Two vertical rods carry a feeding robot. This bar keeps them at the right distance, and a cable conduit is tied along it.

- At each end it is joined for good to an upright steel eye, 25 mm outside diameter and 22 mm high, which slips over the rod. M16 nuts clamp the eye from above and below, so nothing may stand proud of its end faces.
- The eyes' axes are 560 mm apart and parallel. The bar meets them at mid-height.
- Force along the bar: at most 450 N, either way, when the robot starts or brakes. The same force enters one rod 256 mm above the bar, and through the clamped eye it also bends the bar up and down.
- It also carries a 21 mm plastic conduit, held by cable ties.
- The mass hangs overhead, so keep it low.
- 50 a year, for damp barn air.

A round tube suits cable ties and pushes equally well in every direction. I saw it from 20 x 2 mm S235 tube. At 20 mm it leaves 1 mm of the 22 mm eye above and below. A fillet weld that small has a throat of only 0.7 mm, too little for the bending, so the weld must go through the full 2 mm wall. Any bead that stands above the eye's end faces is ground flush, as the nuts' corners reach over it.

The force along the bar doesn't decide the section. A force of 450 N over 113 mm² is 4 MPa, and the tube would buckle only at about 15 kN. Euler's formula gives 32 kN, but S235 yields at 27 kN, so it doesn't hold for a tube this stocky.

Bending loads the tube far more. The rod brings up to 450 N x 256 mm = 115 N m to the eye. Going by their stiffness, the bar takes about 60% of that and the rod below takes the rest. So the bar sees up to 70 N m on a section modulus of 464 mm³, which is 150 MPa against a yield strength of 235 MPa. The tube holds such a push, but not one at every start and stop. The stress at the weld would then swing by 300 MPa. A weld like this stands a swing of about 70 MPa two million times, but 300 MPa only some 25,000 times, and then it cracks.

So the drive must ramp its speed up and down over a second. With its feed the robot weighs about 200 kg and runs at 0.17 m/s, so that takes 34 N, and less than 50 N with rolling resistance. The swing falls below 35 MPa, and the full 450 N is left to the rare emergency stop. With the ramp the tube lasts, and a solid bar would hang nearly three times the mass overhead for strength it doesn't need.

The tube is 542 mm long, and both ends are coped to the eyes' 12.5 mm radius at 560 mm centres. A square-cut end would touch each eye only at its top and bottom and leave a wide gap to fill. The cope also sets the distance, so the eyes can be pushed home in the welding jig. The finished bar is powder coated after welding.

CAD program (CadQuery, mm):

```python
"""Spacer tube."""

import cadquery as cq

SIDES = (-1, 1)
ROD_X = 280
SLEEVE_D = 25
SPACER_D = 20
SPACER_WALL = 2
SPACER_END = ROD_X - 9


def make_spacer_tube():
    bar = (
        cq.Workplane("YZ")
        .circle(SPACER_D / 2)
        .circle(SPACER_D / 2 - SPACER_WALL)
        .extrude(SPACER_END, both=True)
    )
    sleeves = (
        cq.Workplane("XY")
        .pushPoints([(s * ROD_X, 0) for s in SIDES])
        .circle(SLEEVE_D / 2)
        .extrude(SPACER_D, both=True)
    )
    return bar.cut(sleeves)  # coped to the eyes


result = make_spacer_tube()
```
